This plate closes the bottom of a toy aircraft's cabin and ties its walls together. Datum: x from the middle line, y aft; the cabin runs from y = -24 to 73 mm.

- Side walls: inner faces at x = ±26.5, each with a glue groove 1 deep for a 3 mm edge.
- End bulkheads: 3 thick, flush with both ends, each with two tabs 6 wide at x = ±19.
- Battery hatch: 35.2 x 68.2, centred at y = 16.5, with 0.4 gap all round. Two tongues lap 2.5 over the front edge, with about 50 N each in a fall.
- Gear frame: glued on top from y = 41 aft, with 3 mm pegs at (±22.5, 46).
- Leg roots at y = 60: 10 wide with round ends centred at x = 11 and 21, then 6 wide to the outside; mirrored.
- Switch lever at (0, 60): 3 wide, 4 long, 4 travel along y.
- Indoor use, five a year.

The joints here need only flat faces, edges, and openings through the full thickness, so a flat profile does the whole job. I cut it by laser from 3 mm plywood, which fills the grooves. It is 55 mm wide, to reach 1 mm into each wall, and 97 mm long.

The hatch opening is 36 x 69 mm with R3 corners. In front of it stays a 6 mm strip: 3 mm lies under the bulkhead, which stiffens it, and 3 mm is left for the tongues' 2.5 mm lap.

The leg slots have 0.15 mm play a side and run out through both edges. With the lever's 4 x 9 mm slot between them, little wood is left across y = 60, and only 3.85 mm between leg slots and hatch. The glued gear frame bridges both places. Its pegs drop into 3.3 mm holes and set its position while the glue dries. The bulkheads' tabs enter open notches 6.2 mm wide.

The part in build123d (millimetres):

```python
"""Floor."""

from build123d import *

SHEET = 3
FIT = 0.1  # a side, round the bulkheads' tabs
PRINT_FIT = 0.15  # a side, where a printed piece mates
HALF_W = 29.5
INNER = HALF_W - SHEET
CABIN_FRONT, CABIN_REAR = -24, 73
REBATE = 1
FRAME_TAB, FRAME_TAB_X = 6, 19  # into the floor
PEG_D, PEG_X = 3, 22.5  # of the gear frame, in the floor
LEVER_PLAY = 0.5
HATCH_W = 36
HATCH_L = 69
HATCH_Y = 16.5
HATCH_R = 3
HATCH_SCREW_Y = 46
MAIN_Y = 60
LEG_W = 6
LEG_CENTRE_X = 27
LEG_ROOT_W, LEG_SCREW_XS = 10, (11, 21)
POWER_LEVER = (4, 3, 4)
POWER_TRAVEL = 4
STANDING = (Align.CENTER, Align.MIN)


def both(*points):
    """Each point and its mirror image across the middle."""
    return [(side * p[0], *p[1:]) for p in points for side in (-1, 1)]


def leg_root(play=0):
    """The plan of the left leg's root."""
    inner, outer = LEG_SCREW_XS
    with BuildSketch() as plan:
        with Locations(((inner + outer) / 2, 0)):
            SlotCenterToCenter(outer - inner, LEG_ROOT_W + 2 * play)
        with Locations((outer, 0)):
            Rectangle((HALF_W if play else LEG_CENTRE_X) - outer, LEG_W + 2 * play, align=(Align.MIN, Align.CENTER))
    return plan.sketch


with BuildPart() as floor:
    with BuildSketch():
        with Locations((0, CABIN_FRONT)):
            Rectangle(2 * (INNER + REBATE), CABIN_REAR - CABIN_FRONT, align=STANDING)
        with Locations((0, HATCH_Y)):
            RectangleRounded(HATCH_W, HATCH_L, HATCH_R, mode=Mode.SUBTRACT)
        with Locations(both((FRAME_TAB_X, CABIN_FRONT), (FRAME_TAB_X, CABIN_REAR))):
            Rectangle(FRAME_TAB + 2 * FIT, 2 * SHEET, mode=Mode.SUBTRACT)
        with Locations(both((PEG_X, HATCH_SCREW_Y))):
            Circle(PEG_D / 2 + PRINT_FIT, mode=Mode.SUBTRACT)
        with Locations((0, MAIN_Y)):
            Rectangle(POWER_LEVER[1] + 2 * LEVER_PLAY, POWER_LEVER[0] + POWER_TRAVEL + 2 * LEVER_PLAY, mode=Mode.SUBTRACT)
            for turn in (0, 180):
                add(leg_root(PRINT_FIT), rotation=turn, mode=Mode.SUBTRACT)
    extrude(amount=SHEET)

result = floor.part
```
